- A shell round the foot of a clamp's end jaw. It hides the latch and keeps its loose pins in.
- Datum: the bar's middle and head end; x toward the work, y up.
- Foot: 20 mm wide, with a rib below from x 41.5 to 49.4, down to y −20.8. The shell goes on from below.
- Two loose pins, 24 mm long: at (−0.5, 16.5), and at (16, 9) rising 3.6 mm.
- Latch: 23.8 mm wide; its thumb tab, at x −17.5 to −7 and y 24 to 28, dips about 3 mm.
- Fixing: a headed 5 mm pin at (43.5, 19), 29.5 mm long, head 6.5 × 1.5 mm, with a raised knurl 3 mm long under the head.
- Bar: 19 × 6 mm, leaves at the front. It can also enter from the rear, with a 16 mm long cross pin that comes to x −6.
- Knocks and handling only, no clamping force. 20,000 a year.

With no clamping force to carry, the shell can be a thin moulding. PA6-GF30 stands knocks and holds a pressed pin.

It is 30 mm wide. Inside, 20.6 mm fits the foot, and a wider room of 24.4 mm takes the latch and both loose pins. The 2.8 mm walls beside them stop the pins sliding out. The rooms for foot and latch open upward, so one core forms them and the shell pushes up over the foot. A second core, from behind, forms the rear opening.

A pocket in the floor takes the foot's rib. With that and a single pin, the shell can neither swing nor slide. The pin's hole is 4.96 mm for a press fit, in which the knurl grips, and its head sinks into a 1.5 mm counterbore.

The rear opening is 21.5 mm high and 18 mm wide, which lets the bar enter with its cross pin. At the front, a 7 mm slot clears the bar. The top is open round the tab, which dips between two horns.

CAD program (CadQuery, mm):

```python
"""Jaw base."""

import cadquery as cq

EDGE = 1.2
DRAFT = 1
CORE_DRAFT = 0.6
PLAY = 0.2
TIGHT = 0.04
ARM_W = 20
BASE_W = 30
BAR_H = 19
BAR_T = 6
STOP_L = 16
BASE_TOP = 28
BASE_BOTTOM = -24
BASE_TAIL = -18
BASE_FACE = 53
BASE_PIN = (43.5, 19)
RING_D = 15.5
RING_GROOVE = 0.5
PIN_HEAD_D = 6.5
BASE = [(BASE_TAIL, BASE_TOP, 2), (BASE_FACE, BASE_TOP, 9), (BASE_FACE, BASE_BOTTOM, 2.5), (10, BASE_BOTTOM, 10, 55),
        (-11, 13.5, 10), (BASE_TAIL, 18.5, 2)]
PIN_D = 5
DOWEL_L = 24
PIN_HEAD_H = 1.5
# Each room is two overlapping outlines, so that the inner corner where they meet stays sharp along the draft.
BASE_ROOM = [(-9.5, 32), (50.7, 36.7), (49.5, -21.5, 1.5), (41.4, -21.5, 1), (41.3, -16.5, 1),
             (38.5, -16.5, 1), (38.3, -21, 1), (11, -21, 8, 52), (-8.5, 15, 20)]
BASE_ROOM_FRONT = [(44.6, 32), (56, 32), (56, 22), (44.6, 12.6)]
CATCH_ROOM = [(-13, 36), (23.3, 32), (22.8, 2, 2), (-3, 2, 2)]
CATCH_ROOM_TAIL = [(-20, 32), (0, 32), (0, 19), (-20, 19)]


def outline(corners):
    """A wire of lines and arcs with rounded corners."""
    corners = [(*corner, 0, 0)[:4] for corner in corners]
    path = cq.Workplane("XY").moveTo(*corners[0][:2])
    for (_, _, _, bow), to in zip(corners, corners[1:] + corners[:1]):
        path = path.radiusArc(to[:2], bow) if bow else path.lineTo(*to[:2])
    face = cq.Face.makeFromWires(path.close().val())
    for x, y, radius, _ in corners:
        if radius:
            point = cq.Vector(x, y, 0)
            corner = min(face.Vertices(), key=lambda v: (v.Center() - point).Length)
            face = face.fillet2D(radius, [corner])
    return face.outerWire()


def slab(wire, width, edge=EDGE, lean=0, taper=DRAFT):
    """The outline drafted both ways from the parting plane. Its rim is rounded.
    `lean` tilts the sides about x, as draft for a side core."""
    spare = 2 if lean else 0
    half = cq.Workplane("XY").add(wire).toPending().extrude(width / 2 + spare, taper=taper)
    if edge:
        half = half.faces(">Z").edges().fillet(edge)
    if lean:
        below = cq.Workplane("XY").box(300, 300, 20).translate((0, 0, -10))
        half = half.translate((0, 0, -spare)).rotate((0, 0, 0), (1, 0, 0), lean).cut(below)
    return half.union(half.mirror("XY"))


def base_cores():
    """From behind, the way in for the bar's tail when spreading; from above, the rooms for foot and catch, and the bar's slot."""
    back = (
        cq.Workplane("YZ", origin=(BASE_TAIL - 2, 0, 0))
        .sketch().rect(BAR_H + 2.5, STOP_L + 2).vertices().fillet(2).finalize()
        .extrude(5 - (BASE_TAIL - 2), taper=CORE_DRAFT)
    )
    mouth = [(48, 32), (56, 32), (55.5, -11.5), (48.5, -10.5)]
    room = slab(outline(BASE_ROOM), ARM_W + 3 * PLAY, 0, lean=CORE_DRAFT)
    for corners, width in (
        (BASE_ROOM_FRONT, ARM_W + 3 * PLAY),
        (CATCH_ROOM, DOWEL_L + 2 * PLAY),
        (CATCH_ROOM_TAIL, DOWEL_L + 2 * PLAY),
        (mouth, BAR_T + 1),
    ):
        room = room.union(slab(outline(corners), width, 0, lean=CORE_DRAFT))
    return [back, room]


# The ring's groove is cut into the underside of the symmetric slab, which is then mirrored to bring it on top.
ring = cq.Solid.makeTorus(RING_D / 2, RING_GROOVE, cq.Vector(*BASE_PIN, -BASE_W / 2), cq.Vector(0, 0, 1))
base = slab(outline(BASE), BASE_W).cut(cq.Workplane(obj=ring)).mirror("XY")
for core in base_cores():
    base = base.cut(core)
base = (
    base.copyWorkplane(cq.Workplane("XY", origin=(*BASE_PIN, BASE_W / 2)))
    .cboreHole(PIN_D - TIGHT, PIN_HEAD_D + 4 * PLAY, PIN_HEAD_H)
)

result = base
```
